Design the piece that holds a radar on a round bar of a drone's landing gear. One radar looks down and one looks back, so the same piece must allow any angle about the bar.

- The bar is 18 mm in diameter, plain, and straight past the radar.
- The radar's flat back, 92 × 58 mm, touches the bar. It has M4 threads 10 mm deep at (±20, ±18) from its centre, the first figure along the bar.
- The radar weighs 0.16 kg; landings reach 3 g, and the rotors shake it all the time.
- It must come off with one hex key.
- Fertiliser, sun and washing.
- 3,000 a year.

The radar itself can be one jaw of the clamp, so this piece only has to be the other. It is an arch over the bar with a 52 × 50 mm plate at its foot, and four M4 screws pull it toward the radar's back.

The foot stops 8.5 mm below the bar's axis, while the radar's back is 9 mm below it. That 0.5 mm gap makes the screws squeeze the bar instead of closing plate on plate. Until they are tight, the radar can be turned to its angle. The load is only 0.16 × 9.81 × 3 = 5 N, so friction holds it.

Glass-filled nylon is stiff enough to keep its grip, and at 3,000 a year a simple mould pays. The arch is 3 mm thick and the plate 3.5 mm. The sides of the seat open by 4° below the bar's middle, so the core that forms it draws straight out.

The screws pull open the two corners where the outside of the arch meets the plate, and under constant shaking glass-filled nylon can crack from a sharp corner. So both are rounded to 1.5 mm, half the arch's thickness. The rounding reaches 1.4 mm out over the plate; the 7 mm screw heads stand 2.1 mm from the arch, which leaves 0.7 mm free.

CAD program (CadQuery, mm):

```python
"""Radar saddle. Clamps a radar's back against a crossbar."""

import math
import cadquery as cq

BOTH = (1, -1)
FOUR = [(a, b) for a in BOTH for b in BOTH]
CLEAR = {3: 3.4, 4: 4.5, 5: 5.5, 6: 6.6}
SHUT_OFF = 4  # the lean of an edge along which the halves of a mould shut on each other
BAR_D = 18
WIDE_NOOK = 1.5  # inside corners of the moulding: half of a wall of 3


def slope(angle):
    return math.tan(math.radians(angle))


SADDLE_SCREWS, SADDLE_FOOT, SADDLE_T = [(a * 20, b * 18) for a, b in FOUR], -8.5, 3.5


def arch(d, foot, length):
    """A round top of diameter d along x, on legs that spread to half the width foot."""
    return (
        cq.Workplane("YZ")
        .moveTo(-foot, SADDLE_FOOT)
        .lineTo(foot, SADDLE_FOOT)
        .lineTo(d / 2, 0)
        .threePointArc((0, d / 2), (-d / 2, 0))
        .close()
        .extrude(length / 2, both=True)
    )


def saddle_seat():
    mouth = BAR_D / 2 - SADDLE_FOOT * slope(SHUT_OFF)
    return arch(BAR_D, mouth, 60)


plate = (
    cq.Workplane("XY", origin=(0, 0, SADDLE_FOOT))
    .sketch()
    .rect(56, 50)
    .vertices()
    .fillet(5)
    .finalize()
    .extrude(SADDLE_T, taper=2)
)

# Both ends lean inward toward the top
top = 20
end = 26 - 0.04 * (top - SADDLE_FOOT)
ends = (
    cq.Workplane("XZ")
    .polyline([(-26, SADDLE_FOOT), (26, SADDLE_FOOT), (end, top), (-end, top)])
    .close()
    .extrude(30, both=True)
)

piece = plate.union(arch(24, 12.6, 52)).intersect(ends)

# The screws pull open the corners between arch and plate
nook = SADDLE_FOOT + SADDLE_T
piece = piece.edges(
    cq.selectors.BoxSelector((-27, -13, nook - 0.01), (27, 13, nook + 0.01))
).fillet(WIDE_NOOK)

screws = (
    cq.Workplane("XY", origin=(0, 0, SADDLE_FOOT))
    .pushPoints(SADDLE_SCREWS)
    .circle(CLEAR[4] / 2)
    .extrude(-SADDLE_FOOT)
)

result = piece.cut(saddle_seat()).cut(screws)
```
